A small wheel has to drive a pinion shaft in a model servo. Heights are in mm from the wheel's underside.

- Driven 2.75:1 by a 16-tooth pinion, 6 mm away: module 0.2, 25°, shift +0.5, from -0.15 to 1.55.
- Sits on the shaft's stub, which has nine teeth (module 0.3, 25°, shift +0.4, dedendum 1.25 modules). They are turned down to 2.7 across from 0 to 0.7, then widen in a cone to a ground 3.02, which runs from 0.86 to 1.4. At 1.4 the full teeth begin, 3.48 across.
- Other wheels turn below -0.15 and above 1.55, and a pinion 3 across turns against the underside.
- Must run true and carry 0.23 N m either way, without glue.
- Works in grease; 3,000 needed a year.

Forty-four teeth give the ratio, and a 1.4 mm face leaves 0.15 mm to the wheels above and below.

The joint has two jobs, so I split the bore by height. The lower half copies the nine turned-down teeth with 0.04 mm of play all round, and these keys take the torque. The upper half is a plain 3 mm seat, pressed on the 3.02 land, which centres the wheel. The keys find their way before the press begins, and the wheel stops against the full teeth. The press fit alone would have to hold 0.23 N m on nine narrow tooth tips, 0.54 mm long.

A keyed bore this small is awkward to cut but easy to mould, so the wheel is metal injection moulded in 42CrMo4 and hardened. The seat is then ground true to the teeth, and both faces are ground flat.

CAD program (build123d, mm):

```python
"""Third gear. Z counts from the bottom of the servo's case, so the wheel's underside is at Z = 20.4."""

from math import acos, cos, pi, radians, sin, tan
from build123d import *

STAGES = [(0.2, 8, 42, 0.45, 20), (0.2, 12, 48, 0.5, 20), (0.2, 16, 44, 0.5, 25), (0.3, 9, 31, 0.4, 25)]
PINION_FORM = [(0.9, 1.25), (1, 1.1), (0.9, 1.1), (0.9, 1.25)]  # addendum and dedendum in modules
WHEEL_FORM = [(0.9, 1.1), (0.8, 1.2), (0.9, 1.1), (1.05, 1.1)]  # their tips pass clear of the pinions' roots
BACKLASH = [0.04, 0.04, 0.03, 0.03]  # comes off the wheels; with the bores' play it makes about 1 degree at the output
WHEEL_Z = [(19, 19.5), (19.65, 20.25), (20.4, 21.8), (21.95, 24.75)]  # the last is the output's
STUB_D, KEY_PLAY = 2.7, 0.04  # its teeth are turned down to this, and key the third gear with this play all round
STUB_SEAT_D = 3
STUB_SEAT_Z = 21.1
ON_FLOOR = (Align.CENTER, Align.CENTER, Align.MIN)


def level(z):
    return Plane.XY.offset(z)


def polar(r, angle):
    return r * cos(angle), r * sin(angle)


def bore(x, d, z0, z1, lead=0.0):
    """Cuts an upright hole on the centre plane from its mouth z0 to z1."""
    way = 1 if z1 > z0 else -1
    with Locations(Plane((x, 0, z0), z_dir=(0, 0, way))):
        Cylinder(d / 2, abs(z1 - z0), align=ON_FLOOR, mode=Mode.SUBTRACT)
        if lead:
            Cone(d / 2 + lead, d / 2, lead, align=ON_FLOOR, mode=Mode.SUBTRACT)


def tooth_circles(module, teeth, shift, form):
    """The radii of root and tip."""
    addendum, dedendum = form
    return module * (teeth / 2 + shift - dedendum), module * (teeth / 2 + shift + addendum)


def toothed(module, teeth, shift, form, pressure, backlash=0.0, grown=0.0):
    """An involute outline with a tooth on +X and one full radius in each root; grown moves it outward all round."""
    alpha = radians(pressure)
    base = module * teeth / 2 * cos(alpha)
    root, tip = (r + grown for r in tooth_circles(module, teeth, shift, form))
    thick = module * (pi / 2 + 2 * shift * tan(alpha)) - backlash + 2 * grown / cos(alpha)

    def roll(r):
        return acos(min(base / r, 1))

    def half(r):
        return thick / (module * teeth) + tan(alpha) - alpha - tan(roll(r)) + roll(r)

    foot = root
    for _ in range(30):  # finds where the root's radius runs into the flank
        gap = pi / teeth - half(foot)
        foot += root - foot * (cos(roll(foot)) - sin(gap)) / cos(roll(foot) + gap)
    radii = [foot + (tip - foot) * t for t in (0, 0.1, 0.3, 0.6, 1)]
    with BuildSketch() as plan:
        with BuildLine():
            for k in range(teeth):
                middle, following = 2 * pi * k / teeth, 2 * pi * (k + 1) / teeth
                for side in (-1, 1):
                    Spline(*[polar(r, middle + side * half(r)) for r in radii])
                ThreePointArc(*[polar(tip, middle + side * half(tip)) for side in (-1, 0, 1)])
                ThreePointArc(polar(foot, middle + half(foot)), polar(root, middle + pi / teeth), polar(foot, following - half(foot)))
        make_face()
    return plan.sketch


def wheel_teeth(stage):
    """A wheel of even count is turned by half a pitch, so that a gap faces its pinion."""
    module, _, teeth, shift, pressure = STAGES[stage]
    return Rot(0, 0, 0 if teeth % 2 else 180 / teeth) * toothed(module, teeth, -shift, WHEEL_FORM[stage], pressure, BACKLASH[stage])


def keyed_bore():
    """The room for the third pinion's turned-down teeth."""
    module, teeth, _, shift, pressure = STAGES[3]
    with BuildSketch() as plan:
        add(toothed(module, teeth, shift, PINION_FORM[3], pressure, grown=KEY_PLAY))
        Circle(STUB_D / 2 + KEY_PLAY, mode=Mode.INTERSECT)
    return plan.sketch


stock = 0.0

z0, z1 = WHEEL_Z[2][0] - stock, WHEEL_Z[2][1] + stock
with BuildPart() as gear:
    extrude(level(z0) * wheel_teeth(2), amount=z1 - z0)
    extrude(level(z0) * keyed_bore(), amount=z1 - z0, mode=Mode.SUBTRACT)
    bore(0, STUB_SEAT_D - 2 * stock, z1, STUB_SEAT_Z)

result = gear.part
```
